A servo with a reducer drives a carriage along a fixed rack. Design the gear on the reducer's upright shaft.

- Rack: module 3, 20° pressure angle, straight teeth, hardened and ground. Its pitch line is 30 mm from the shaft's axis.
- Datum: the shaft's shoulder, 40 mm in diameter; distances run down from it.
- Shaft: 32 mm in diameter and 58 mm long, with a key 10 x 8 x 50 mm to DIN 6885 and an M12 thread in its end.
- The rack's teeth lie between 34 and 63 mm.
- An end cap must clamp the gear against the shoulder, centred in the gear's bore.
- Torque: 174 N m rated, 414 N m peak, reversing; 106 rpm.
- A guard leaves 80 mm in diameter.
- Greased or oiled, some scale dust.
- 30 a year.

The distance to the pitch line fixes 20 teeth, which need no profile shift against undercut. The tips measure 66 and clear the guard by 7.

Peak torque puts 13.8 kN on the teeth. They are 32 wide, from 30 to 62 below the shoulder, and 28 of that meets the rack. By Lewis, with a form factor of 0.32, the root sees 13,800 / (28 x 3 x 0.32) = 513 MPa at peak and 215 at rated torque. That and the hard rack call for case-hardened 16MnCr5.

A hub of 48 diameter carries the gear up to the shoulder. Total length is 62, which is 4 more than the shaft, so the end cap presses on the gear and not on the shaft, and its spigot finds room in the bore. The keyway's corners leave 6.3 below the tooth roots.

It is turned, broached and hobbed, then hardened and ground in the bore.

CAD program (CadQuery, mm):

```python
"""Pinion. z = 0 is its lower end, 62 below the shaft's shoulder, and z points up. The radii that hob and broach leave in the roots and in the keyway are left out"""

import math
import cadquery as cq

LEAD_IN = 0.5
MODULE = 3
TEETH = 20
PRESSURE_ANGLE = 20
BACKLASH = 0.15
PITCH_R, TOOTH_PITCH = MODULE * TEETH / 2, MODULE * math.pi
SHAFT_D = 32
KEY_W = 10
KEY_IN_HUB = 3.3
PINION_L = 62
PINION_FACE = 32
HUB_D = 48


def polar(radius, angle):
    return (radius * math.cos(angle), radius * math.sin(angle))


def half_tooth(radius):
    """Half the angle that one of the pinion's involute teeth spans at this radius."""
    pressure = math.radians(PRESSURE_ANGLE)
    roll = math.acos(min(PITCH_R * math.cos(pressure) / radius, 1))
    return (TOOTH_PITCH / 2 - BACKLASH) / (2 * PITCH_R) + math.tan(pressure) - pressure - math.tan(roll) + roll


root, base, tip = PITCH_R - 1.25 * MODULE, PITCH_R * math.cos(math.radians(PRESSURE_ANGLE)), PITCH_R + MODULE
flank = [base + (tip - base) * f for f in (0, 0.1, 0.3, 0.6, 1)]
step, foot = 2 * math.pi / TEETH, half_tooth(base)

profile = cq.Workplane("XY").moveTo(*polar(root, -foot))
for middle in (step * k for k in range(TEETH)):
    rising = [polar(r, middle - half_tooth(r)) for r in flank]
    falling = [polar(r, middle + half_tooth(r)) for r in reversed(flank)]
    profile = (
        profile.lineTo(*rising[0])
        .spline(rising[1:], includeCurrent=True)
        .threePointArc(polar(tip, middle), falling[0])
        .spline(falling[1:], includeCurrent=True)
        .lineTo(*polar(root, middle + foot))
        .threePointArc(polar(root, middle + step / 2), polar(root, middle + step - foot))
    )

hub = cq.Workplane("XY").circle(HUB_D / 2).extrude(PINION_L)
keyway = cq.Workplane("XY").box(SHAFT_D / 2 + KEY_IN_HUB, KEY_W, PINION_L, centered=(False, True, False))

result = (
    profile.close()
    .extrude(PINION_FACE)
    .union(hub)
    .faces(">Z")
    .workplane(origin=(0, 0, PINION_L))
    .cskHole(SHAFT_D, SHAFT_D + 2 * LEAD_IN, 90)
    .cut(keyway)
)
```
